This piece closes a stepper motor's output end and carries the motor on a machine. Datum: motor axis; mounting face z = 0, z rearward.
- Machine: 73 bore, 2 deep; four M6 screws on a 69.5 square, heads 10 across, driven from the rear.
- Ball bearing 35 x 11 at z = 5 to 16, sliding fit, held both ways, with a DIN 472 35 x 1.5 circlip behind. A sleeve must reach its 21.4 inner ring from the front.
- Stator: face at z = 20.5, 85.85 square, corners recessed to 29 from the axis; bore 47.2, to be centred on the bearing; poles every 45° from x. Rotor gap 0.1; rotor starts at z = 23.6.
- Coil ends: 12 long, from radius 24.7 to an octagon 76 across flats.
- M4 pan-head tie screws at (24.5, 38.8) and every 90°; heads 8 x 3.1, not to stand in front of z = 0.
- Bearing loads: 289 N radial, 162 N forward.
- Splashes, 50 °C air.
- 10,000 a year.

The bearing, the stator's bore and the machine's bore must share one axis, while the rest is a thin shell round the coil ends. At 10,000 a year that is a die casting in A380, turned only where it fits something.

A central hub holds the bearing. Eight ribs, one in front of each pole, stay clear of the windings, and their tips are turned to 47.18 and enter the stator's bore by 2.4. They end at z = 22.9, which is 0.7 short of the rotor.

The bearing rests on a lip 1.5 thick with a 30.8 hole, wide enough for the sleeve. At 162 N the shear stress at its root is about 1 MPa. The circlip's groove is 37 x 1.6.

The flange is 8.4 thick. Behind it the corners are recessed like the stator's, which leaves room for the M6 heads. The tie screws' heads lie in recesses 3.5 deep that open to the flange's edge, so they sit 0.4 below the face.

The model, in build123d:

```python
"""Front bell."""

from functools import cache
from math import cos, radians, sin, sqrt, tan
from build123d import *

FRAME, FRAME_R, EAR = 85.85, 3, 8.4
HOLE_SQUARE, MOUNT_HOLE = 69.5, 6.6
SPIGOT_D, SPIGOT_H = 73, 2
OPENING_D, FRONT_BEARING_Z = 32.5, 5
LIP_D, LIP_T = 30.8, 1.5  # the front bearing's shoulder: the housing abutment of a 6202
BELL_L = 20.5
NOTCH, NOTCH_R, EDGE_R = 29, 5, 3  # the four long recesses: their walls' distance from the axis, inner and outer radius
TIE_AT = (24.5, 38.8)
TIE_RECESS_D, TIE_RECESS_MOUTH, TIE_RECESS_H = 9.5, 6.5, 3.5
TIE_HOLE = 4.5
HALF = FRAME / 2
OUTER_DRAFT, RECESS_DRAFT = 1, 5
INNER_DRAFT, STOCK, CAST_R, LEAD_IN = 2.5, 0.4, 1.2, 0.5
ROOM_INSET, ROOM_R = 2.9, 2  # room for the coil ends
HUB_D, RIB_W, RIB_R = 41, 4, 1.4  # bearing hub with a centring rib under each pole
PILOT_H, PILOT_PLAY, PILOT_RELIEF, RELIEF_REACH = 2.4, 0.02, 0.3, 3  # the ribs' turned tips in the stator's bore
SEAT_PLAY = 0.01  # the bearings' outer rings slide, H6
BELL_FLOOR, BELL_CORNER = 2.5, 38.7  # floor, and the tie corners' distance from the axis
CLIP_GROOVE_D, CLIP_GROOVE_W = 37, 1.6  # DIN 472, for a bore of 35
GRIP_H, GRIP_W = 2, 3.5  # a cast ring lengthens the spigot for the lathe's jaws, and is faced off last
MOUNT_CORE_D, TIE_CORE_D, TIE_CORE_L = 5.4, 4.1, 11  # cored before drilling
POLES = 8
ROTOR_D = 47
AIR_GAP = 0.1  # between a honed bore and a ground rim
BORE_D = ROTOR_D + 2 * AIR_GAP
BEARING_D = 35
BEARING_W = 11
FRONT_SHOULDER = FRONT_BEARING_Z + BEARING_W
ON_FLOOR = (Align.CENTER, Align.CENTER, Align.MIN)
HANGING = (Align.CENTER, Align.CENTER, Align.MAX)


def turned(point, angle):
    """The point turned about the axis."""
    c, s = cos(radians(angle)), sin(radians(angle))
    return (point[0] * c - point[1] * s, point[0] * s + point[1] * c)


def four(point):
    return [turned(point, 90 * k) for k in range(4)]


def lean(height, draft=INNER_DRAFT):
    return height * tan(radians(draft))


TIES = four(TIE_AT)
MOUNTS = four((HOLE_SQUARE / 2, HOLE_SQUARE / 2))


def body_corners(inset=0, edge_r=EDGE_R, notch_r=NOTCH_R):
    """The body's section, a square with four recessed corners, as (x, y, radius)."""
    side, notch = HALF - inset, NOTCH - inset
    return [(*turned(p, 90 * k), r) for k in range(4) for p, r in (((side, notch), edge_r), ((notch, notch), notch_r), ((notch, side), edge_r))]


def vertices_at(sketch, spots):
    return [v for v in sketch.vertices() if any((Vector(v) - Vector(s)).length < 1e-4 for s in spots)]


def kinks(sketch):
    """The corners of an outline that are still sharp."""
    edges = list(sketch.wire().order_edges())
    return vertices_at(sketch, [b @ 0 for a, b in zip(edges, edges[1:] + edges[:1]) if (a % 1).get_angle(b % 0) > 1])


def rounded(corners):
    """A sketch through corners (x, y) or (x, y, radius)."""
    with BuildSketch() as sketch:
        Polygon(*[c[:2] for c in corners])
        for radius in sorted({c[2] for c in corners if len(c) > 2} - {0}):
            fillet(vertices_at(sketch, [c[:2] for c in corners if c[2:] == (radius,)]), radius)
    return sketch.sketch


def at_height(sketch, z):
    return Pos(0, 0, z) * sketch


def profile(corners):
    """A half section for a revolve, through corners (distance from the axis, z)."""
    return Plane.XZ * rounded(corners)


def walls(builder):
    return builder.faces().filter_by(lambda face: abs(face.normal_at().Z) < 0.5)


def ribbed_hub(height):
    """The bearing hub with its eight ribs, standing on z = 0."""
    grow = lean(height)
    with BuildPart() as hub:
        with BuildSketch() as plan:
            Circle(HUB_D / 2 + grow)
            with PolarLocations(0, POLES // 2, angular_range=180):
                Rectangle(BORE_D + 2 * (STOCK + grow), RIB_W + 2 * grow)
            fillet(kinks(plan), RIB_R)
        extrude(amount=height)
        draft(walls(hub), Plane.XY, INNER_DRAFT)
    return hub.part


def coil_room(depth, corner, hand):
    """The hollow round a casting's hub, with its floor at z = 0; the corners that take the tie screws stay full."""
    side, notch = HALF - ROOM_INSET - lean(depth), NOTCH - ROOM_INSET - lean(depth)
    diagonal = (corner - lean(depth)) * sqrt(2)
    quarter = [(side, notch), (diagonal - notch, notch), (diagonal - side, side)]
    corners = [(*turned((hand * x, y), hand * 90 * k), ROOM_R) for k in range(4) for x, y in quarter][::hand]
    with BuildPart() as room:
        extrude(rounded(corners), depth)
        draft(walls(room), Plane.XY, -INNER_DRAFT)
        add(ribbed_hub(depth + PILOT_H), mode=Mode.SUBTRACT)
        fillet(room.faces().sort_by(Axis.Z)[0].edges(), CAST_R)
    return room.part


def tie_recesses():
    """The four recesses for the tie screws' heads, which open to the flange's edge."""
    grow = lean(TIE_RECESS_H + STOCK, RECESS_DRAFT)
    with BuildPart() as recesses:
        with BuildSketch(Plane.XY.offset(-STOCK)):
            with PolarLocations(0, 4), Locations(TIE_AT):
                Circle(TIE_RECESS_D / 2 + grow / 2)
                Rectangle(TIE_RECESS_MOUTH + grow, TIE_RECESS_D, align=(Align.CENTER, Align.MIN))
        extrude(amount=TIE_RECESS_H + STOCK, taper=RECESS_DRAFT)
    return recesses.part


@cache
def front_bell_block():
    """The outside of the front bell as cast."""
    with BuildPart() as block:
        with BuildSketch(Plane.XY.offset(-STOCK)):
            RectangleRounded(FRAME, FRAME, FRAME_R)
        extrude(amount=EAR + STOCK, taper=OUTER_DRAFT)
        extrude(at_height(rounded(body_corners()), -STOCK), BELL_L + 2 * STOCK, taper=OUTER_DRAFT)
        spigot_r, nose = SPIGOT_D / 2 + STOCK, -SPIGOT_H - STOCK
        root = (spigot_r + lean(SPIGOT_H + GRIP_H), -STOCK, 2 * STOCK)
        grip = [(spigot_r - GRIP_W - lean(GRIP_H, RECESS_DRAFT), nose, CAST_R), (spigot_r - GRIP_W, nose - GRIP_H), (spigot_r, nose - GRIP_H)]
        revolve(profile([(0, nose), *grip, root, (spigot_r + 2, -STOCK), (spigot_r + 2, 0), (0, 0)]), Axis.Z)
    return block.part


@cache
def front_bell_casting():
    top, rim, lip = BELL_L + PILOT_H + STOCK, BELL_L + STOCK, FRONT_BEARING_Z + STOCK
    nose, seat_r, opening_r = -SPIGOT_H - STOCK, BEARING_D / 2 - STOCK / 2, OPENING_D / 2 - STOCK
    step, lip_r = FRONT_BEARING_Z - LIP_T - STOCK, LIP_D / 2 - STOCK
    opening = [(0, nose), (opening_r, nose), (opening_r - lean(step - STOCK - nose), step - STOCK), (lip_r + lean(lip - step), step), (lip_r, lip)]
    with BuildPart() as bell:
        add(front_bell_block())
        with Locations((0, 0, BELL_FLOOR)):
            add(coil_room(rim - BELL_FLOOR, BELL_CORNER, 1), mode=Mode.SUBTRACT)
            add(ribbed_hub(top - BELL_FLOOR))
        bore = [*opening, (seat_r - lean(top - lip), lip, 2 * STOCK), (seat_r, top), (0, top)]
        revolve(profile(bore), Axis.Z, mode=Mode.SUBTRACT)
        add(tie_recesses(), mode=Mode.SUBTRACT)
        with Locations((0, 0, rim)), Locations(*TIES):
            Cone(TIE_CORE_D / 2 - lean(TIE_CORE_L), TIE_CORE_D / 2, TIE_CORE_L, align=HANGING, mode=Mode.SUBTRACT)
        with Locations((0, 0, -STOCK)), Locations(*MOUNTS):
            Cone(MOUNT_CORE_D / 2, MOUNT_CORE_D / 2 + lean(EAR + STOCK), EAR + STOCK, align=ON_FLOOR, mode=Mode.SUBTRACT)
    return bell.part


def pilot_profile(face, way):
    """(radius, z) from the hub's end over the turned tips of the ribs, and out along the face that meets the stack."""
    r, tip, relief = (BORE_D - PILOT_PLAY) / 2, face + way * PILOT_H, face - way * PILOT_RELIEF
    return [(r - LEAD_IN, tip), (r, tip - way * LEAD_IN), (r, relief), (r + RELIEF_REACH, relief), (r + 2 * RELIEF_REACH, face), (FRAME, face)]


@cache
def make_front_bell():
    spigot_r, opening_r, seat_r, hub_end = SPIGOT_D / 2, OPENING_D / 2, (BEARING_D + SEAT_PLAY) / 2, BELL_L + PILOT_H
    front = [(FRAME, 0), (spigot_r, 0), (spigot_r, LEAD_IN - SPIGOT_H), (spigot_r - LEAD_IN, -SPIGOT_H), (opening_r + LEAD_IN, -SPIGOT_H), (opening_r, LEAD_IN - SPIGOT_H)]
    lip = [(opening_r, FRONT_BEARING_Z - LIP_T), (LIP_D / 2, FRONT_BEARING_Z - LIP_T), (LIP_D / 2, FRONT_BEARING_Z)]
    seat = [(seat_r, FRONT_BEARING_Z), (seat_r, hub_end - 2 * LEAD_IN), (seat_r + LEAD_IN, hub_end)]
    with BuildPart() as bell:
        add(front_bell_casting())
        revolve(profile(front + lip + seat + pilot_profile(BELL_L, 1)), Axis.Z, mode=Mode.INTERSECT)
        with Locations((0, 0, FRONT_SHOULDER)):
            Cylinder(CLIP_GROOVE_D / 2, CLIP_GROOVE_W, align=ON_FLOOR, mode=Mode.SUBTRACT)
        with Locations(*MOUNTS):
            Cylinder(MOUNT_HOLE / 2, EAR, align=ON_FLOOR, mode=Mode.SUBTRACT)
        with Locations(*TIES):
            Cylinder(TIE_HOLE / 2, BELL_L, align=ON_FLOOR, mode=Mode.SUBTRACT)
    return bell.part


result = make_front_bell()
```
